The wired hand control of a rail cart is a fallback and spends most of its life stowed. It needs an open holder under the edge of the deck.

The control is 240 x 64 x 60 mm, with a 50 mm cable boot at one end. Its lead is 3.2 m long and 8 mm thick, and should lie in loose loops without kinks. The holder goes on an upright girder face that has four M6 tapped holes in a level row, 200 mm apart. The cart's skirt ends 245 mm out from that face and well above, and the operator reaches in below it. Stay inside the skirt's line. Along the girder there are 850 mm free.

Someone will lean on the outer edge, so allow 200 N. The workshop is dusty. We build 60 carts a year.

The lead needs more room than the control. Loops about 600 mm long take up 3.2 m in fewer than three rounds, and they lie flat round the control. That leads to a tray of 760 x 220 mm, 70 deep, which stays 25 mm inside the skirt's line.

It is one sheet of DC01 with four edges folded up. The corners are cut back 11.5 mm so that the folds do not meet. This saves welding, and dust can be brushed out there. The bends have an 8 mm inside radius.

A hand on the outer edge gives 200 N x 220 mm = 44 N m at the back fold. In 3 mm sheet, over some 737 mm of fold, that is 40 MPa. The four 6.6 mm holes sit 50 mm up the back wall, 39 mm above the start of the bend, so each screw holds about 280 N while the wall's lower end presses on the girder. The sheet is laser-cut with its holes, folded on the brake and painted.

The part in OpenSCAD (millimetres):

```openscad
// Pendant tray. The origin is in the middle of its underside, Z is up, and the girder's face is at X = -110.

$fn = 96;

TRAY_L = 760;
TRAY_W = 220;
TRAY_H = 70;
TRAY_T = 3;
TRAY_R = 8;
TRAY_HOLES = [for (y = [-300, -100, 100, 300]) [y, 50]];
CLEAR = 6.6; // M6
eps = 0.01;

// A rectangle standing on y = 0, with its lower corners rounded.
module round_bottom(width, height, r) {
    hull() {
        for (x = [-1, 1] * (width / 2 - r))
            translate([x, r]) circle(r);
        translate([-width / 2, r]) square([width, height - r]);
    }
}

// Section of a sheet with both edges folded up.
module trough(width, height, t, r) {
    difference() {
        round_bottom(width, height, r + t);
        translate([0, t]) round_bottom(width - 2 * t, height - t + eps, r);
    }
}

// A sheet with four edges folded up and relieved corners.
module pan(width, length, height, t, r) {
    relief = r + t + 0.5;
    rotate([90, 0, 0])
        linear_extrude(length - 2 * relief, center = true)
            trough(width, height, t, r);
    rotate([90, 0, 90])
        linear_extrude(width - 2 * relief, center = true)
            trough(length, height, t, r);
}

difference() {
    pan(TRAY_W, TRAY_L, TRAY_H, TRAY_T, TRAY_R);
    for (p = TRAY_HOLES)
        translate([-TRAY_W / 2 - eps, p[0], p[1]])
            rotate([0, 90, 0])
                cylinder(d = CLEAR, h = 2 * TRAY_T);
}
```
